First of three jaws in an 80 mm scroll chuck. It must grip bars of 3 to 24 mm and, from inside, rings with bores of 30 to 60 mm. Measure in millimetres from the chuck's axis with the jaws shut, and up from the jaw's underside.

- Guideway: 11 wide, with a tongue on each side from 5.02 to 10.48 up, the two 6 apart. The chuck's face is 13 up.
- Scroll: a spiral of 5 pitch between radii 15 and 27.3, running outward anticlockwise seen from the chuck's face, its groove 2.6 wide, its top 2.25 up. With the jaws shut, the groove crosses this jaw at 17.5 and 22.5.
- The other two jaws stand at 120° and meet this one when shut.

Travel is 12.5, and when open the jaw must stay within radius 50. It grips with 3.3 kN. Coolant and chips; hard work must not mark it. 1,500 a year.

Hard gripping faces on a tough core mean case-hardened 16MnCr5. The jaw is milled, hardened, and ground on nose and risers.

The nose stands 1 mm from the axis and is bevelled to 120°, so three jaws close on each other and grip from 2 mm; 12.5 mm of travel opens them to 27 mm. For rings, two risers face outward at 10.5 and 21.5 mm, with treads 22 and 16 mm up. The heel is at 30.5 mm, or 43 mm when open.

Five teeth, 2.45 mm wide, follow the spiral. Their inner flanks are hollow to 27.3 mm radius and their outer ones round to 15 mm, so they pass the groove at every radius. Shut, two teeth carry: 3.3 kN over 50 mm² is 66 MPa in shear. Each takes 1.65 kN about 1.4 mm from its root, which bends it to about 240 MPa; the core yields near 600 MPa.

Side grooves leave a 5.8 mm waist between the tongues. Holes of 3 mm at the steps let the grinding wheel run out. At the upper one, bending stays under 350 MPa.

CAD program (OpenSCAD, mm):

```openscad
// Jaw 1.

$fn = 192;

RUN = 0.04;
FLOAT = 0.05;
CHUCK_HUB_D = 30;
WAY_W = 11;
WAIST_W = 6;
TONGUE_Z = 35;
TONGUE_H = 5.5;
PITCH = 5;
SPIRAL_R = 15;
SCROLL_D = 54.6;
JAW_Z = 30;
JAW_NOSE = 1;
JAW_TEETH = 5;
TOOTH_W = 2.45;
TOOTH_H = 2.5;
TREADS = [16, 22, 28];
JAW_EDGE = 0.4;
STEP_RELIEF_D = 3;
STEP_RELIEF_UP = 0.3;
JAW_HEEL = 30.5;
JAW_RISERS = [21.5, 10.5];
JAW_RISER_R = 18;
JAW_W = WAY_W - RUN;
JAW_WAIST = WAIST_W - 0.2;
GROOVE_FROM = TONGUE_Z - JAW_Z;

number = 1;
eps = 0.01;

// The plan of a jaw, its nose bevelled to 120 degrees.
module jaw_outline() {
    half = JAW_W / 2;
    slope = tan(60);
    nose_y = JAW_NOSE * slope - FLOAT;
    bevel_x = (half + FLOAT) / slope;
    polygon([
        [JAW_NOSE, -nose_y], [bevel_x, -half], [JAW_HEEL, -half],
        [JAW_HEEL, half], [bevel_x, half], [JAW_NOSE, nose_y]
    ]);
}

// A convex plan raised from the teeth to a tread, with the tread's edges chamfered.
module jaw_block(tread) {
    translate([0, 0, TOOTH_H])
        hull() {
            linear_extrude(tread - TOOTH_H - JAW_EDGE)
                children();
            linear_extrude(tread - TOOTH_H)
                offset(delta = -JAW_EDGE)
                    children();
        }
}

module jaw_steps() {
    jaw_block(TREADS[0])
        jaw_outline();
    for (i = [0 : len(JAW_RISERS) - 1])
        jaw_block(TREADS[i + 1])
            intersection() {
                jaw_outline();
                translate([JAW_RISERS[i] - JAW_RISER_R, 0])
                    circle(JAW_RISER_R);
            }
}

// Each tooth has a hollow and a round flank; each jaw's teeth lie a third of a pitch further out.
module jaw_teeth(number) {
    hollow_r = SCROLL_D / 2;
    round_r = CHUCK_HUB_D / 2;
    y = PITCH / 2 / PI;
    for (k = [0 : JAW_TEETH - 1]) {
        x = SPIRAL_R + PITCH * (k - 2.5 + (number - 1) / 3);
        linear_extrude(TOOTH_H + eps)
            difference() {
                intersection() {
                    jaw_outline();
                    translate([x + TOOTH_W / 2 - round_r, y])
                        circle(round_r);
                }
                translate([x - TOOTH_W / 2 - hollow_r, y])
                    circle(hollow_r);
            }
    }
}

difference() {
    union() {
        jaw_steps();
        jaw_teeth(number);
    }

    // Grooves on both sides of the waist
    for (side = [-1, 1])
        translate([0, side * (JAW_WAIST + WAY_W) / 2, GROOVE_FROM + TONGUE_H / 2])
            cube([3 * JAW_HEEL, WAY_W, TONGUE_H], center = true);

    // Reliefs at the feet of the risers
    for (i = [0 : len(JAW_RISERS) - 1])
        translate([JAW_RISERS[i] - 0.2, 0, TREADS[i] + STEP_RELIEF_UP])
            rotate([90, 0, 0])
                cylinder(d = STEP_RELIEF_D, h = JAW_W + 2, center = true);
}
```
